- Job: surround a wafer in a plasma etch chamber, cover the pedestal's shoulder and guide the wafer into place. 600 a year, one per chamber.
- Datum: the level shoulder, and the chuck's axis.
- Aluminium chuck, 20 to 80 °C: 194.5 mm across, flat 93.05 mm from the axis with ends rounded at 10 mm, top at 4.275 mm. Its foot projects 7 mm all round, 1 mm high.
- Wafer on the chuck: 200 x 0.725 mm, flat 95.78 mm from the axis. It may not rest on this part, and may arrive 1.5 mm aside.
- Room: 280 mm across, 10 mm high. Cover at least 272 mm.
- Loads: own weight; 10 N on any edge; trapped gas at pump-down must not lift it.
- Chlorine, bromine, fluorine and oxygen plasma, part at 20 to 120 °C. No metals may be freed.
- Upside-down fitting must show.

Whatever erodes here can land on the wafer, so the part is bare quartz glass, which frees almost only silicon and oxygen. It is cored from plate and ground all over with diamond wheels.

- **Bore:** 195 mm with a parallel flat. The chuck's 0.27 mm of growth leaves 0.23 mm of play.
- **Ledge:** at 4.2 mm, 0.075 mm under the wafer.
- **Pocket:** 201 mm, its wall ending level with the wafer's top at 5 mm. A 50° lead-in to 204.5 mm catches a wafer 1.8 mm aside at the worst place.
- **Lip:** 2.5 mm thick at its root, over a recess that clears the foot by 0.5 mm.
- **Height:** 9 mm. Upside down, the bore starts at 4.8 mm, above the chuck, so the ring slides visibly.
- **Underside:** only 214 to 237 mm bears. The relief outside it opens under the rim, so gas escapes.

Hollow floors slope at 4° to 5° for the tilted wheel, except the ledge, which is level. Chamfers of 0.25 and 0.6 mm protect the bore and outer edges.

CAD program (build123d, mm):

```python
"""Focus ring."""

from math import hypot, radians, tan
from build123d import *

BORE_D = 195
POCKET_D = 201  # wafer pocket 200, for a SEMI M1 wafer with a flat
LEAD_IN_D = 204.5  # catches a wafer that comes down 2 aside
SHELF_D = 211
BEVEL_D = 215
RECESS_D = 211
SEAT_D = 214
FLAT_INSET = 4.2  # as deep as the wafer's flat of 57.5
CORNER_R = 10  # room for the wheel at the ends of the flat
LAND_D = 237
GROOVE_D = 263
RIM_D = 267
OUTSIDE_D = 276
HEIGHT = 9  # upside down, the bore stands above the chuck and won't locate
POCKET_Z = 5  # level with the wafer's top
LEDGE_Z = 4.2  # 0.075 under the wafer's back
LIP_Z = 1.5  # over the chuck's foot
TROUGH_DEPTH = 1.2
RELIEF_DEPTH = 1.8
VENT_GAP = 0.5  # under the rim
LEAD_IN_ANGLE = 50  # a wafer slides down it
GROOVE_ANGLE = 30
FLOOR_ANGLE = 4  # the wheel's least tilt, on shelf and recess
RIM_CHAMFER = 0.6
EDGE_BREAK = 0.25  # against chipping
LEAD_IN_Z = POCKET_Z + (LEAD_IN_D - POCKET_D) / 2 * tan(radians(LEAD_IN_ANGLE))
SHELF_Z = LEAD_IN_Z - (SHELF_D - LEAD_IN_D) / 2 * tan(radians(FLOOR_ANGLE))
RECESS_Z = LIP_Z + (RECESS_D - BORE_D) / 2 * tan(radians(FLOOR_ANGLE))


def groove(mouth_z, root_z):
    """The section of a groove inside the rim."""
    half = abs(root_z - mouth_z) / tan(radians(GROOVE_ANGLE))
    return (GROOVE_D / 2 - half, mouth_z), (GROOVE_D / 2, root_z), (GROOVE_D / 2 + half, mouth_z)


TROUGH = (LAND_D / 2, HEIGHT), (LAND_D / 2 + TROUGH_DEPTH, HEIGHT - TROUGH_DEPTH), (RIM_D / 2, HEIGHT)
RELIEF = (LAND_D / 2, 0), (LAND_D / 2 + RELIEF_DEPTH, RELIEF_DEPTH), (OUTSIDE_D / 2, VENT_GAP)
UPPER_GROOVE = groove(HEIGHT, HEIGHT - TROUGH_DEPTH)
LOWER_GROOVE = groove(0, RELIEF_DEPTH)


def flatted(diameter, z):
    """An outline at height z, parallel to the bore, with its flat toward +Y."""
    with BuildSketch(Plane.XY.offset(z)) as outline:
        Circle(diameter / 2)
        split(bisect_by=Plane.XZ.offset(FLAT_INSET - diameter / 2))
        fillet(outline.vertices().group_by(Axis.Y)[-1], CORNER_R + (diameter - BORE_D) / 2)
    return outline.sketch


with BuildPart() as ring:
    with BuildSketch():
        Circle(OUTSIDE_D / 2)
    extrude(amount=HEIGHT)

    # A trough above and a relief below; only the seat bears, so the relief pumps out under the rim
    with BuildSketch(Plane.XZ):
        Polygon(*TROUGH, align=None)
        Polygon(*UPPER_GROOVE, align=None)
        Polygon((OUTSIDE_D / 2, 0), *reversed(RELIEF), align=None)
        Polygon(*reversed(LOWER_GROOVE), align=None)
    revolve(axis=Axis.Z, mode=Mode.SUBTRACT)
    chamfer(ring.edges().filter_by(GeomType.CIRCLE).group_by(SortBy.RADIUS)[-1], RIM_CHAMFER)

    # Recess over the chuck's foot, inside the seat
    recess = [flatted(SEAT_D, 0), flatted(RECESS_D, RECESS_Z), flatted(BORE_D, LIP_Z)]
    loft(recess, ruled=True, mode=Mode.SUBTRACT)

    # Bevel, shelf and steep lead-in, from the land down to the wafer
    funnel = [flatted(BEVEL_D, HEIGHT), flatted(SHELF_D, SHELF_Z),
              flatted(LEAD_IN_D, LEAD_IN_Z), flatted(POCKET_D, POCKET_Z)]
    loft(funnel, ruled=True, mode=Mode.SUBTRACT)

    # Wafer pocket; its ledge lies under the wafer's overhang
    extrude(flatted(POCKET_D, LEDGE_Z), HEIGHT, mode=Mode.SUBTRACT)

    # The bore centres the ring on the chuck, and its flat keeps it from turning
    extrude(flatted(BORE_D, 0), HEIGHT, mode=Mode.SUBTRACT)
    level = ring.edges().filter_by(Plane.XY)
    chamfer(level.filter_by(lambda e: hypot((e @ 0).X, (e @ 0).Y) < BORE_D / 2 + EDGE_BREAK), EDGE_BREAK)

result = ring.part
```
